- Job: on a walking robot's knee, carry the shin on the joint's idle side and close that end of the knee barrel.
- Datum: knee axis at mid-leg; x toward the other leg, z up with the leg straight.
- Barrel: 110 mm diameter, ends at x = 49. A journal there carries a ball bearing 25 x 37 x 7, from x = 49.5 to 56.5; its outer ring turns with your part.
- Shin: a flat seat at x = 25.5 in a pocket 42.06 wide, lower edge at z = -93.03, corners 6.5 radius. Six M6 threads at y = -13, 0, 13 and z = -72, -86.
- Load: 2.5 kN radially at the bearing. That's half a 2.1 kN landing, plus a 150 N m side moment over 103 mm.
- Room: the other leg swings past, so stay below x = 70, and within 60 mm of the axis beside the barrel.
- Dry, indoors. 100 a year.

The bearing sits outside the barrel and the shin's seat lies 24 mm further in, so the part has to step round the barrel's edge. I make it a disc with a foot that turns in under the barrel, 2 mm clear, and ends in a 12 mm lug in the shin's pocket.

The foot is the weak place: 2.5 kN acts 15.5 mm outside the lug, on a section 42 wide and 9 high. That gives 38,750 / 567 = 68 MPa, easy for 7075-T6, which I mill from a block.

The bearing is pressed into a 36.98 bore with 8.5 mm of wall round it. The disc is 9.5 thick and 106 across, pocketed from inside to a 2 mm skin, with a 42 mm wide rib left solid down to the foot where the load runs. Pocket corners are 8.5 in radius for a stout cutter. The M6 heads sink into the lug.

The model, in FreeCAD:

```python
"""Knee strap. Carries the shin on the idle bearing, and closes the inner end of the barrel.

Drawn half a turn about z from the brief's datum: x points away from the other leg, so the strap lies at negative x.
"""

import math
import FreeCAD as App
import Part
from FreeCAD import Vector

PRESS = 0.02
CLEARANCE = 6.6
COUNTERBORE = 10.6
BEARING = (25, 37, 7)  # bore, outside, width
X = Vector(1, 0, 0)
CHEEK_GAP = 0.5
LARGE_LENGTH = 99
KNEE_D = 110
KNEE_IN = -59
KNEE_DRIVE_X = 50
LUG_X = (25.5, 37.5)
LUG_HALF = 21
LUG_END = -93
LUG_GRIP = 5.8


def flip(p):
    return Vector(p.x, -p.y, p.z)


def line(a, b):
    return Part.LineSegment(a, b).toShape()


def arc(a, b, c):
    return Part.Arc(a, b, c).toShape()


def blend(radius, r, side):
    """Start, middle and end of the rounding r from the lug's side to a circle, outside (side 1) or inside (side -1) it."""
    y, reach = LUG_HALF + r, radius + side * r
    centre = Vector(0, y, -math.sqrt(reach**2 - y**2))
    start = Vector(0, LUG_HALF, centre.z)
    end = centre * (radius / reach)
    middle = centre + (start + end - centre * 2).normalize() * r
    return start, middle, end


def along_x(edges, x0, x1):
    """Extrudes an outline in (y, z)."""
    face = Part.Face(Part.Wire(edges))
    face.translate(Vector(x0, 0, 0))
    return face.extrude(Vector(x1 - x0, 0, 0))


inner, top = KNEE_DRIVE_X - LARGE_LENGTH - CHEEK_GAP, KNEE_D / 2

# disc and lug
radius = (KNEE_D - 4) / 2
a, b, c = blend(radius, 8.5, 1)
r = 6.5
side = Vector(0, LUG_HALF, LUG_END + r)
middle = Vector(0, LUG_HALF - r + r * math.sqrt(0.5), LUG_END + r - r * math.sqrt(0.5))
foot = Vector(0, LUG_HALF - r, LUG_END)
strap = along_x([
    arc(c, Vector(0, 0, radius), flip(c)),
    arc(flip(c), flip(b), flip(a)),
    line(flip(a), flip(side)),
    arc(flip(side), flip(middle), flip(foot)),
    line(flip(foot), foot),
    arc(foot, middle, side),
    line(side, a),
    arc(a, b, c),
], KNEE_IN, -LUG_X[0])

# side view
corners = [(KNEE_IN, top), (KNEE_IN, -58), (KNEE_IN + 8, -66), (-LUG_X[1], -66), (-LUG_X[1], LUG_END),
           (-LUG_X[0], LUG_END), (-LUG_X[0], -57), (inner, -57), (inner, top)]
points = [Vector(x, -top, z) for x, z in corners]
profile = Part.Face(Part.makePolygon(points + points[:1]))
strap = strap.common(profile.extrude(Vector(0, 2 * top, 0)))

# seat of the idle bearing, relieved under its inner ring
outside, width = BEARING[1] - PRESS, BEARING[2]
mouth = Vector(inner, 0, 0)
strap = strap.cut(Part.makeCylinder(outside / 2, width, mouth, -X))
strap = strap.cut(Part.makeCone(outside / 2 + 0.4, outside / 2, 0.4, mouth, -X))
strap = strap.cut(Part.makeCylinder((outside - 3) / 2, width + 0.4, mouth, -X))

# pocket around the seat, parted by a rib above the lug
r_in, r_out = 54 / 2, (KNEE_D - 10) / 2
a, b, c = blend(r_out, 8.5, -1)
d, e, f = blend(r_in, 8.5, 1)
pocket = along_x([
    arc(c, Vector(0, 0, r_out), flip(c)),
    arc(flip(c), flip(b), flip(a)),
    line(flip(a), flip(d)),
    arc(flip(d), flip(e), flip(f)),
    arc(flip(f), Vector(0, 0, r_in), f),
    arc(f, e, d),
    line(d, a),
    arc(a, b, c),
], KNEE_IN + 2, inner)
strap = strap.cut(pocket)

# clearance holes, and room for the heads
for y in (-13, 0, 13):
    for z in (-72, -86):
        strap = strap.cut(Part.makeCylinder(CLEARANCE / 2, LUG_GRIP, Vector(-LUG_X[0], y, z), -X))
        strap = strap.cut(Part.makeCylinder(COUNTERBORE / 2, 7, Vector(-LUG_X[0] - LUG_GRIP, y, z), -X))

result = strap.removeSplitter()
Part.show(result)
```
